- Purpose: a solid wall between two neighbouring high-voltage coils, which also keeps them apart.
- The coils stand 330 mm apart between centres and are 28 mm apart at their closest. Their straight faces end at y ±102, measured from the middle of the coils' depth, and then curve away on 82 mm radii.
- Each coil wears a thin board shell. The shells' flat faces are 10 mm apart and end at y ±118. Each has 14 mm holes at mid-height, at y ±104, that face those of its neighbour.
- Above and below, boards and blocks cover the coil ends, 400 mm apart. Oil grooves in their faces, 10 mm wide and 8 mm deep, run across from coil to coil. The high-voltage copper stops 30 mm short of the coil ends.
- Front and back, the room ends at y ±195.
- Between the coils: 33 kV in service, 170 kV on impulse.
- It lives in mineral oil at up to 100 °C, after drying under vacuum.
- Quantity: 600 a year.

Two coils at 33 kV to each other face across 28 mm, so the middle of that gap should be solid insulation. Laminated pressboard can be had 10 mm thick, soaks up oil and stays flat. A plain rectangle needs only a saw, which suits 600 a year.

The 10 mm thickness fills the space between the two shells, so the coils also hold each other apart. The 400 mm height closes the gap from end to end, except at the oil grooves, which cross the barrier's upper and lower edges. The way round through them is about 77 mm from copper to copper, nearly three times the closest gap.

The width is my choice. At 350 mm the barrier runs 57 mm past the shells' flat faces on each side. At its edges the coils have curved away until they are about 117 mm apart, four times the closest gap. It still clears the limits in front and behind by 20 mm.

I leave it without holes. The shells' own holes lie opposite each other, and a hole here could open a straight path through oil from coil to coil.

The part in CadQuery (millimetres):

```python
"""Phase barrier, lying flat: x runs along the brief's y, y up the coils, and z from one shell to the other."""

import cadquery as cq

COIL_PITCH = 330
COIL_H = 400
COIL_FLAT = 138
HV_TAP = (78, 4, 204)
STICK_T = 6
WRAP_T = 3
COIL_R = HV_TAP[0] + HV_TAP[1]
COIL_X = COIL_FLAT / 2 + COIL_R
WRAP_X = COIL_X + STICK_T + WRAP_T
PHASE_BARRIER_W = 350
length = PHASE_BARRIER_W
width = COIL_H
t = COIL_PITCH - 2 * WRAP_X

result = cq.Workplane("XY").box(length, width, t, centered=(True, True, False))
```
